Two of these gears, in series, carry the drive of a pool cleaner from its water turbine to the wheel shaft. Positions run outward from the turbine chamber's wall.

- Fixed 6 mm steel pin, starting 0.7 mm from the wall; the sleeve that holds it begins at 15 mm.
- One gear meshes with a 12-tooth pinion, shifted by +0.3, at 21.3 mm centre distance; its face lies at 5.5 to 13.5 mm.
- The two mesh with each other at 30 mm centres.
- The second drives a 32-tooth gear at 31 mm centres, face at 6.2 to 14.2 mm.
- All teeth module 1, 20°; all gear axes lie in one plane.
- Tooth load 42 N at stall, 27 N running at 160 rpm.
- Flooded with gritty pool water, no grease.
- 40,000 a year, one design for both places.

The centre distances settle on 30 teeth. What remains is to keep the gear upright on a pin that is held at one end only.

In an idler both tooth forces push the same way, so the pin sees 2 × 27 = 54 N when running. I make the hub 14.1 mm long, almost from wall to sleeve. That gives 54/(6 × 14.1) = 0.64 MPa in the bore and limits tilt. The hub's ends also locate the gear, with 0.9 mm of total end play.

The gear is moulded in acetal, which runs wet on steel without grease. The teeth are 8 mm wide and undrafted, so the load spreads along them. Rings cored from both sides leave a 2.4 mm web and a rim of about 2.3 mm under the teeth, near enough equal to shrink evenly and stay round. The bore is 6.2 mm with a lead-in at each end for the pin.

The part in FreeCAD (millimetres):

```python
"""Idler. The inner face of its teeth is at z = 0, which lies 6.2 mm from the chamber's wall; z runs outward."""

import math
import FreeCAD as App
import Part
from FreeCAD import Vector

WALL = 2.5
IDLER_TEETH = 30
ADDENDUM, DEDENDUM = 1.05, 1.25  # with all play taken up, every mesh keeps a contact ratio over 1.15
FLANK_PLAY = 0.05  # taken off each flank
GEAR_X, GEAR_WIDTH, GEAR_END = -32.7, 8, 8.3  # inner face of idlers and drive gear, from the chamber's middle; their teeth have no draft, and bear over the whole face
PIN_BORE = 6.2
PIN_LEAD_IN = 0.5
CHAMBER_HALF = 24


def polar(r, degrees):
    return r * math.cos(math.radians(degrees)), r * math.sin(math.radians(degrees))


def outline(*points):
    """A face through points; a pair of points in place of one is an arc through the first to the second."""
    edges, last = [], Vector(*points[0], 0)
    for point in (*points[1:], points[0]):
        arc = isinstance(point[0], tuple)
        end = Vector(*(point[1] if arc else point), 0)
        if (end - last).Length > 1e-6:
            curve = Part.Arc(last, Vector(*point[0], 0), end) if arc else Part.LineSegment(last, end)
            edges.append(curve.toShape())
        last = end
    return Part.Face(Part.Wire(edges))


def tooth_points(count, shift=0, thin=FLANK_PLAY, phase=0, hollow=False, addendum=ADDENDUM):
    """The outline of a module 1 gear with a tooth at phase (in pitches); hollow: the room inside an internal gear."""
    pitch_r, angle = count / 2, math.radians(20)
    base = pitch_r * math.cos(angle)
    up, down = (DEDENDUM, addendum) if hollow else (addendum, DEDENDUM)
    tip, root = pitch_r + shift + up - thin, pitch_r + shift - down - thin

    def involute(r):
        pressure = math.acos(min(base / r, 1))
        return math.tan(pressure) - pressure

    def flank(r):
        return math.degrees((math.pi / 2 + 2 * shift * math.tan(angle)) / count + involute(pitch_r) - involute(r) - thin / base)

    middle = (2 * root + 3 * tip) / 5
    points = []
    for k in range(count):
        at = 360 * (k + phase) / count
        rise, fall = ([polar(r, at + side * flank(r)) for r in (root, middle, tip)] for side in (-1, 1))
        if count > 100:
            points += [rise[0], rise[2], fall[2], fall[0]]
        else:
            points += [rise[0], (rise[1], rise[2]), fall[2], (fall[1], fall[0])]
    return points


def teeth(count, **form):
    return outline(*tooth_points(count, **form))


CHAMBER_OUT = CHAMBER_HALF + WALL


def running_bore(z0, z1):
    """A gear's bore on its steel pin, with a lead-in at each end."""
    r, lead = PIN_BORE / 2, PIN_LEAD_IN
    bore = Part.makeCylinder(r, z1 - z0, Vector(0, 0, z0))
    return bore.multiFuse([
        Part.makeCone(r + lead, r, lead, Vector(0, 0, z0)),
        Part.makeCone(r, r + lead, lead, Vector(0, 0, z1 - lead)),
    ])


def web_pockets(hub_r, rim_r, z0, z1, web=2.4):
    """Rings that core a gear from its faces at z0 and z1 and leave a web in the middle."""
    depth = (z1 - z0 - web) / 2
    pockets = []
    for z, side in ((z0, 1), (z1, -1)):
        start, inward = Vector(0, 0, z), Vector(0, 0, side)
        rim = Part.makeCone(rim_r, rim_r - 0.2, depth, start, inward)
        hub = Part.makeCone(hub_r, hub_r + 0.2, depth, start, inward)
        pockets.append(rim.cut(hub))
    return pockets


IDLER_HUB = GEAR_X + CHAMBER_OUT + 0.4  # the hub's inner end, 0.4 short of the chamber's wall

gear = teeth(IDLER_TEETH).extrude(Vector(0, 0, GEAR_WIDTH))
for pocket in web_pockets(5.6, IDLER_TEETH / 2 - 3.6, 0, GEAR_WIDTH):
    gear = gear.cut(pocket)
hub = Part.makeCone(5.5, 5.6, -IDLER_HUB, Vector(0, 0, IDLER_HUB)).fuse(Part.makeCylinder(5.6, GEAR_END))
gear = gear.fuse(hub).removeSplitter()
gear = gear.cut(running_bore(IDLER_HUB, GEAR_END)).removeSplitter()

result = gear
Part.show(result)
```
